A cross member closes the upper rear edge of a rack server, above its expansion cards. In mm: x from the centreline, y forward from the chassis's rear edge, h above the floor.

1. On the left it rests on a flange at h 83.5, which ends at x 57. Two 3.2 mm rivets go through at x −185 and −128, y 9.
2. On the right there is only the chassis wall, inner face at x 217.5, with one M3 screw at y 8, h 76.
3. Between x 64 and 205, card screws with 5.6 mm heads stand in a row at y 9. A screwdriver must reach them from above.
4. The service cover passes over it: nothing above h 86.
5. Someone may press on its unsupported part with 50 N.
6. 2,000 a year.

An angle suits this: a shelf that lies on the flange, and a lip that gives depth where the flange ends. It is 1 mm galvanised steel, turret punched and bent.

Over the cards the shelf is cut back to 5.5 mm from the rear edge. The screw heads begin at 9 − 2.8 = 6.2 mm, so a driver comes straight down past it. That leaves little shelf, and the 14.5 mm lip carries the load. Over a span of 160 mm, 50 N gives 50 x 160 / 4 = 2,000 N mm. The lip alone has 1 x 14.5² / 6 = 35 mm³, so the stress is 57 MPa.

The right end turns into a small tab with a tapped M3 collar for the wall's screw. The left end has two rivet holes. A rib 0.6 mm high stiffens the wide part of the shelf; its top is at h 85.1, below the cover.

The part in CadQuery (millimetres):

```python
"""Rear rail. x and y are the brief's; z starts at the underside of the 1 mm floor, so z = h + 1."""

import cadquery as cq

T = 1
R = 1
COLLAR = 1
HALF = 218.5
WALL = HALF - T / 2
RAIL_SCREW = (8, 77)
PANEL_Y = 16
RAIL_Z, RAIL_RIVETS, RAIL_RIB_AT, RAIL_RIB = 85.5, [(-185, 9), (-128, 9)], (-24.5, 8), {"l": 144, "w": 3, "r": 1.4, "h": 0.6}


def bend(sheet, outside, inside):
    """Rounds a sheet's corner, given the middles of its outer and inner edges."""
    sheet = sheet.edges(cq.selectors.NearestToPointSelector(outside)).fillet(R + T)
    return sheet.edges(cq.selectors.NearestToPointSelector(inside)).fillet(R)


def rib(z, l, w, r, h):
    profile = cq.Sketch().rect(l + 2 * h, w + 2 * h).vertices().fillet(r + h)
    return cq.Workplane("XY", origin=(*RAIL_RIB_AT, z)).placeSketch(profile).extrude(h, taper=45)


top, end = RAIL_Z - T / 2, HALF - 4

rail = (
    cq.Workplane("YZ", origin=(-end, 0, 0))
    .polyline([(0, 71), (0, RAIL_Z), (PANEL_Y, RAIL_Z), (PANEL_Y, RAIL_Z - T), (T, RAIL_Z - T), (T, 71)])
    .close()
    .extrude(2 * end)
)
rail = bend(rail, (0, 0, RAIL_Z), (0, T, RAIL_Z - T))

# end tab
face = WALL - T / 2
tab = (
    cq.Workplane("XY", origin=(0, 0, RAIL_SCREW[1] - 5))
    .polyline([(end - 5, 0), (face, 0), (face, 13), (face - T, 13), (face - T, T), (end - 5, T)])
    .close()
    .extrude(10)
)
tab = bend(tab, (face, 0, RAIL_SCREW[1]), (face - T, T, RAIL_SCREW[1]))

# Tapped M3 collar, drawn out of the tab's inner face. Its screw takes 0.4 N m.
screw = cq.Workplane("YZ", origin=(face - T, *RAIL_SCREW))
collar = screw.circle((3 + T) / 2).extrude(-COLLAR)
thread = screw.circle(3 / 2).extrude(T, both=True)
rail = rail.union(tab).union(collar).cut(thread)

rail = rail.union(rib(RAIL_Z, **RAIL_RIB)).cut(rib(RAIL_Z - T, **RAIL_RIB))

notch = cq.Workplane("XY", origin=(59, 5.5, top - T / 2)).box(end - 59, PANEL_Y - 5.5, T, centered=False)
rivets = cq.Workplane("XY", origin=(0, 0, top - T / 2)).pushPoints(RAIL_RIVETS).circle(1.65).extrude(T)
rail = rail.cut(notch).cut(rivets)

result = rail
```
